Background: the forearm of a cleanroom robot turns about its own axis on a reducer and carries the wrist. Distances run forward from the reducer's output face.

- Reducer: 120 mm spigot, twelve M16 threads on a 154 mm circle. Behind the face its body is 350 mm across, back to a fixed rim of 420 mm whose front is at −80 mm. Sixteen M12 screws on a 386 mm circle hold its case, their heads ending at −68 mm; they must stay reachable.
- No ledge round the reducer's body may collect powder.
- Wrist: joint at 445 mm, 262 mm across, with a 190 mm pilot and eight M16 screws on a 226 mm circle, four above and four below.
- Two concentric shafts, 50 mm across, run along the axis.
- A covered side opening of at least 110 × 50 mm, near 275 mm.
- Load 5.9 kN at 1,595 mm; torque 9 kN·m at peak.
- 150 a year.

A hollow body that narrows from a reducer to a wrist is a natural cored casting, and 150 a year pays for its pattern. It is ductile iron, sand-cast and then milled from both ends.

The front is a tube of 262 mm with 22 mm walls. At the side opening the load bends it with 5.9 × 1.39 = 8.2 kN·m, about 12 MPa even without the thickened pad there, so the tube is stiff rather than highly stressed.

At the root a flange takes the twelve M16. The worst one is pulled by 4 × 9,400 / (12 × 0.154) = 20 kN. A skirt of 412 mm reaches 64 mm back over the reducer's body. Sixteen 13 mm holes through it let a hexagon key reach the case screws. The skirt alone wouldn't keep powder out, since it stops 16 mm short of the reducer's rim, to turn 4 mm clear of the screws' heads. So its end is cast at 416 mm and finished over 16 mm: first a tapered lead-in, then, from −56 to −48 mm, a land of 410 mm, and a rubber lip runs on that. The lip sits inside the front edge of a 2 mm steel band of 420 mm bore, which is bonded round the rim and reaches forward to −50 mm; band and lip are asked of the designer of the housing behind the reducer. The sixteen holes would fill with powder too, so each is closed by a silicone plug at its front end, cut flush. A corkscrew draws the plug when the key must go in, and a new one follows.

The wall thickens at the wrist for the 190 mm bore and the threads. A faced pad round the side opening takes gasket and cover.

The part in CadQuery (millimetres):

```python
"""Forearm, along x; the reducer's output face lies at x = 280."""

import math
import cadquery as cq

FOREARM_L = 1100
DRAFT = 1.2
STOCK = 3
PILOT = 0.08
ZERO_PIN, ZERO_DEPTH = 8, 12  # a gauge in this reamed hole and in its fellow behind the reducer sets the forearm's zero
PITCH = {3: 0.5, 4: 0.7, 5: 0.8, 6: 1, 8: 1.25, 10: 1.5, 12: 1.75, 16: 2, 20: 2.5}
CLEAR = {3: 3.4, 4: 4.5, 5: 5.5, 6: 6.6, 8: 9, 10: 11, 12: 13.5, 16: 17.5, 20: 22}
DRILL_POINT = {"tap": 140, "ream": 118}  # blind holes are reamed in a jig, after a twist drill
ROLL_RV = dict(spigot=120, flange=(80, 105), case_bolts=(16, 386, 12), out_bolts=(12, 154, 16))
AXES = {"X": cq.Vector(1, 0, 0), "Y": cq.Vector(0, 1, 0)}
MIDDLE = [(0, 0)]


def sign(up):
    return 1 if up[0] == "+" else -1


def on(up, level):
    """The workplane on a face, with z out of it."""
    axis = AXES[up[1]]
    return cq.Workplane(cq.Plane(axis * level, AXES["Y" if up[1] == "X" else "X"], axis * sign(up)))


def ring(count, circle, about=(0, 0), start=0.5):
    turns = [2 * math.pi * (k + start) / count for k in range(count)]
    return [(about[0] + circle / 2 * math.cos(t), about[1] + circle / 2 * math.sin(t)) for t in turns]


def four(x, y):
    return [(x, y), (-x, y), (-x, -y), (x, -y)]


def oblong(x0, x1, half, r):
    """A rounded rectangle, as wide on both sides of the x axis."""
    corners = [(x0, -half), (x1, -half), (x1, half), (x0, half), (x0, -half)]
    return cq.Sketch().polygon(corners).vertices().fillet(r)


def turned(up, level, at, profile):
    """Round cutters from (radius, height), which begins and ends on the axis."""
    cutter = cq.Workplane("XZ").polyline(profile).close().revolve(360, (0, 0, 0), (0, 1, 0)).val()
    return on(up, level).pushPoints(at).eachpoint(lambda place: cutter.moved(place), True)


def sunk(up, level, at, d, stock=STOCK):
    """Turned faces, spot faces and counterbores, down to level."""
    return on(up, level).pushPoints(at).circle(d / 2).extrude(stock + 0.2)


def bored(up, level, at, d, depth, lead=1):
    r = d / 2
    return turned(up, level, at, [(0, 0.2), (r + lead, 0.2), (r + lead, 0), (r, -lead), (r, -depth), (0, -depth)])


def milled(up, level, x0, x1, half, cutter, stock=STOCK):
    """A flat whose corners keep the cutter's radius."""
    return on(up, level).placeSketch(oblong(x0, x1, half, cutter / 2)).extrude(stock + 0.2)


def drilled(up, level, at, d, depth):
    return on(up, level).workplane(offset=0.2).pushPoints(at).circle(d / 2).extrude(-depth - 0.4)


def tapped(up, level, at, d, depth):
    drill, deep = round(d - PITCH[d] + 0.01, 1), depth + 2 * PITCH[d]
    point = drill / 2 / math.tan(math.radians(DRILL_POINT["tap"] / 2))
    return turned(up, level, at, [(0, 0.2), (d / 2, 0.2), (d / 2, -depth), (drill / 2, -depth), (drill / 2, -deep), (0, -deep - point)])


def reamed(up, level, at, d, depth):
    drill = d - 0.3
    point = drill / 2 / math.tan(math.radians(DRILL_POINT["ream"] / 2))
    return turned(up, level, at, [(0, 0.2), (d / 2, 0.2), (d / 2, -depth), (drill / 2, -depth), (0, -depth - point)])


def slab(x0, x1, half, r, up, reach, edge=0):
    """An oblong drawn out from the parting at y = 0, with draft and rounded edges."""
    inset = reach * math.tan(math.radians(DRAFT))
    end = oblong(x0 + inset, x1 - inset, half - inset, r - inset).moved(cq.Location((0, 0, reach)))
    solid = on(up, 0).placeSketch(oblong(x0, x1, half, r), end).loft()
    if edge:
        solid = solid.faces(">Y" if up == "+Y" else "<Y").edges().fillet(edge)
    return solid


def spun(profile):
    """A solid of revolution about x from (radius, level) or (radius, level, corner radius), closed to its axis at both ends."""
    points = [(0, profile[0][1]), *[p[:2] for p in profile], (0, profile[-1][1]), (0, profile[0][1])]
    half = cq.Sketch().polygon([(x, r) for r, x in points])
    for p in profile:
        if len(p) > 2:
            half = half.reset().vertices(cq.selectors.NearestToPointSelector((p[1], p[0], 0))).fillet(p[2])
    half = half.reset()
    return cq.Workplane("XY").placeSketch(half).revolve(360, (0, 0, 0), (1, 0, 0)).rotate((0, 0, 0), (1, 0, 0), 37)


GEARBOX_FRONT = 175
ROLL_FACE = GEARBOX_FRONT + ROLL_RV["flange"][1]
FORK_BACK = -375  # from the wrist's centre
FOREARM_END, TUBE_R, SKIRT_X = FOREARM_L + FORK_BACK, 131, 216
LIP_R, LIP_END = 205, SKIRT_X + 16  # the skirt's end is a land for a rubber lip, which a band round the reducer's rim carries
FOREARM_ROOM = [(181, SKIRT_X - 20), (181, ROLL_FACE - STOCK), (56, ROLL_FACE - STOCK), (56, 311), (160, 311, 6), (128, 358, 80), (109, 432, 150), (109, 665), (91, 685), (91, FOREARM_END + 20)]
PAD_X, PAD_FACE = 555, 152
PAD_SCREWS = [(PAD_X + x, z) for x, z in four(78, 30)]
WRIST_BOLTS = [(113 * math.sin(math.radians(a)), side * 113 * math.cos(math.radians(a))) for side in (1, -1) for a in (-27, -9, 9, 27)]
WRIST_PILOT = 190
FOREARM_CUTS = dict(
    carrier_face=sunk("-X", ROLL_FACE, MIDDLE, 356),
    carrier_pilot=bored("-X", ROLL_FACE, MIDDLE, ROLL_RV["spigot"] + PILOT, 7),
    bolt_holes=drilled("-X", ROLL_FACE, ring(*ROLL_RV["out_bolts"][:2]), CLEAR[16], 31),
    key_ways=drilled("-X", SKIRT_X, ring(*ROLL_RV["case_bolts"][:2]), 13, 116),  # a hexagon key reaches the roll reducer's screws through the skirt; silicone plugs close the front ends
    wrist_face=sunk("+X", FOREARM_END, MIDDLE, 2 * TUBE_R + 8, 6),
    wrist_pilot=bored("+X", FOREARM_END, MIDDLE, WRIST_PILOT, 48),
    wrist_threads=tapped("+X", FOREARM_END, WRIST_BOLTS, 16, 28),
    bolt_seats=sunk("+X", ROLL_FACE + 29, ring(*ROLL_RV["out_bolts"][:2]), 32, 2),
    cover_seat=milled("-Y", -PAD_FACE, PAD_X - 174, PAD_X + 174, 75, 63),
    cover_threads=tapped("-Y", -PAD_FACE, PAD_SCREWS, 6, 13),
    boss_threads=tapped("+Y", PAD_FACE + 44, [(PAD_X - 62, 0), (PAD_X - 18, 0)], 8, 14),
    # a grease port through the wall, spot-faced for its plug's seal
    drain_port_seats=sunk("-Y", -132, [(404, 0)], 18, 15),
    drain_grease_ports=drilled("-Y", -132, [(404, 0)], 10, 24),
    zero_hole=reamed("+Y", 206, [(SKIRT_X + 24, 0)], ZERO_PIN, ZERO_DEPTH),
)


def forearm_skin():
    skin = spun([(LIP_R + STOCK, SKIRT_X - 10), (LIP_R + STOCK, LIP_END - 3), (206, LIP_END - 1), (206, 300, 60), (148, 372, 120), (TUBE_R, 440, 200), (TUBE_R, FOREARM_END + 10)])
    ends = (SKIRT_X, FOREARM_END + 5.5, 240, 10)
    pad = (PAD_X - 108, PAD_X + 108, 58, 36)
    return (
        skin.intersect(slab(*ends, "+Y", 220).union(slab(*ends, "-Y", 220)))
        .union(slab(*pad, "+Y", PAD_FACE, 8).union(slab(*pad, "-Y", PAD_FACE + STOCK, 8)))
        .union(slab(PAD_X - 84, PAD_X + 4, 24, 20, "+Y", PAD_FACE + 44, 6))
    )


def forearm_core():
    return spun(FOREARM_ROOM).union(slab(PAD_X - 66, PAD_X + 66, 32, 28, "-Y", PAD_FACE + 40))


def lip_land():
    """What is cut off round the skirt's end: it leaves a lead-in, the lip's land and a slope up to the cast skin."""
    return (
        cq.Workplane("XY")
        .polyline([
            (SKIRT_X - 1, LIP_R + 6),
            (SKIRT_X - 1, LIP_R - 3),
            (SKIRT_X + 8, LIP_R),
            (LIP_END, LIP_R),
            (LIP_END + 5, LIP_R + 5),
            (LIP_END + 5, LIP_R + 6),
        ])
        .close()
        .revolve(360, (0, 0, 0), (1, 0, 0))
        .rotate((0, 0, 0), (1, 0, 0), 37)
    )


piece = forearm_skin().cut(forearm_core())
for cut in FOREARM_CUTS.values():
    piece = piece.cut(cut)

result = piece.cut(lip_land())
```
